On top of a robot's sensor post, a sheet-steel hood slides down over a level seat plate and is screwed on at both sides. This part gives the hood's screws something to hold, one on each side.

From the seat's underside, and forward from the post's rear face:
- Seat: edges 210 apart, reaching 131 forward.
- Post: box tube 200 wide and 40 deep, up to 1.6 wider or narrower as delivered. Each side has a 6.6 hole for the tip of the hood's rear screw.
- Hood: inner faces 211 apart. M4 screws at 17 and 60 forward, 92 down. Its lower edge is 115 down, and is cut away toward the front.
- A camera bracket lies inside the hood's front, from 136 forward.
- The hood must slide on whatever the tube's width.
- Light load: hood and camera, with vibration.
- 600 a year.

The tube's width can't be trusted, so nothing here is fixed to it. The part is a 4 mm plate of S235, cut by laser, that hangs from the seat and is welded flush with its edge. Its inner face stands 1 mm off a nominal tube, and a tube 1.6 over size takes only 0.8 of that.

The hood then has 0.5 of play each side. Its screws close it by springing the plate's foot outward. As a cantilever 92 long and 120 wide, that takes at most 260 N and gives about 75 MPa at the root, so it can be repeated at every service.

The plate runs from 8 to 128 forward, 8 clear of the camera's bracket, and 105 down, so it stays hidden behind the hood. Its lower front corner is cut off to follow the hood's edge. The two M4 holes are drilled and tapped after welding, which puts them true to the seat.

The part in CadQuery (millimetres):

```python
"""Head cheek. Hangs from the lidar seat, welded flush with its edge and clear of the tube: the seat alone sets the width that the hood slides over.
The hood's screws then spring its foot out against the hood, which takes up to 260 N.
Drawn from the side in the robot's axes: x runs backward, with the post's rear face at 215; y is the height above the floor, with the seat's underside at 2120."""

import cadquery as cq

POST_X, POST, POST_WALL, POST_TOP = 195, (40, 200), 4, 2120
POST_BACK = POST_X + POST[0] / 2
HEAD_X = (75, 223)
HEAD_Z = (2005, 2172)
HEAD_CHAMFER = (122, 2050)
HEAD_CHEEK_T = 4
HEAD_SCREWS = [(155, 2028), (198, 2028)]

front, rear, foot = HEAD_X[0] + 12, POST_BACK - 2 * POST_WALL, HEAD_Z[0] + 10
cheek = (
    cq.Workplane("XY")
    .polyline([(front, POST_TOP), (front, HEAD_CHAMFER[1] + 6), (HEAD_CHAMFER[0] + 8, foot), (rear, foot), (rear, POST_TOP)])
    .close()
    .extrude(HEAD_CHEEK_T)
    .edges("|Z and (not >Y) and (not >X)")
    .fillet(5)
    .edges("|Z and >X and <Y")
    .fillet(3)
    .faces(">Z")
    .workplane(origin=(0, 0, 0))
    .pushPoints(HEAD_SCREWS)
    .hole(4)
)

result = cheek
```
